A car charger's cable enters its steel box from below through a gland, whose own grip is not counted on. Your part holds the cable's clamp, so that a 250 N tug straight down the cable reaches the box and no electrical joint.

Sizes are in mm from the point where the cable's axis passes the upper face of the box's floor: x sideways, y up, z to the front.

- **Floor:** 1.5 mm steel, flat from x = -38 to 30.
- **Gland:** its locknut is 32 across flats, 37 across corners and 6 high. Its thread reaches y = 8.5 and is 25 across.
- **Clamp:** a bought saddle, 44 x 12, centred at y = 18, with M4 screws at x = ±16. It needs a flat seat at z = -7.5, and is screwed on from the front; nobody can hold a nut behind.
- **Cable:** 17 across. Its jacket ends at y = 32; stay below that.

The box is closed and dry inside, at up to about 65 °C. We need 4,000 a year.

A flat plate standing on the floor puts the clamp's seat right beside the cable. It is laser cut from 3 mm DX51D, which welds to the steel floor, and needs no bend.

The cable runs 7.5 mm in front of the plate's face, so 9 mm from its middle. A 250 N tug bends the two 8 mm feet with 250 × 9 / (2 × 8 × 3² / 6) = 94 MPa. In 1.5 mm sheet the same sum gives about 340 MPa, and the feet would yield.

Between the feet an arch, 38 mm wide and 10 mm high, straddles the gland. The plate stands behind the locknut's middle, so this leaves 2.1 mm beside the nut's corners, however it is turned, and 1.5 mm above the thread.

The plate is 54 x 26 mm, so the whole saddle rests on it. Two 5.4 mm holes at x = ±16 take clinch nuts, so the screws go in from the front alone. The arch's inner corners are rounded by 3 mm, which spreads the stress where the feet begin.

CAD program (build123d, mm):

```python
"""Anchor. x and y are as in the brief; z = 0 is the plate's back, which lies at z = -10.5 there."""

from build123d import *

CLINCH_HOLE = 5.4
ANCHOR, ANCHOR_T, ANCHOR_ARCH, ANCHOR_CLAMP_Y = (54, 26), 3, (38, 10), 18
ANCHOR_SCREWS = [(-16, ANCHOR_CLAMP_Y), (16, ANCHOR_CLAMP_Y)]


def holes(plane, deep, *groups):
    """Through holes in a wall, each group a diameter and its places."""
    with BuildSketch(plane) as circles:
        for d, places in groups:
            with Locations(*places):
                Circle(d / 2)
    extrude(circles.sketch, deep, mode=Mode.SUBTRACT)


with BuildPart() as anchor:
    with BuildSketch() as outline:
        Rectangle(*ANCHOR, align=(Align.CENTER, Align.MIN))
        Rectangle(*ANCHOR_ARCH, align=(Align.CENTER, Align.MIN), mode=Mode.SUBTRACT)
        fillet(outline.vertices().filter_by_position(Axis.Y, 1, ANCHOR[1]), 3)
    extrude(amount=ANCHOR_T)
    holes(Plane.XY, ANCHOR_T, (CLINCH_HOLE, ANCHOR_SCREWS))

result = anchor.part
```
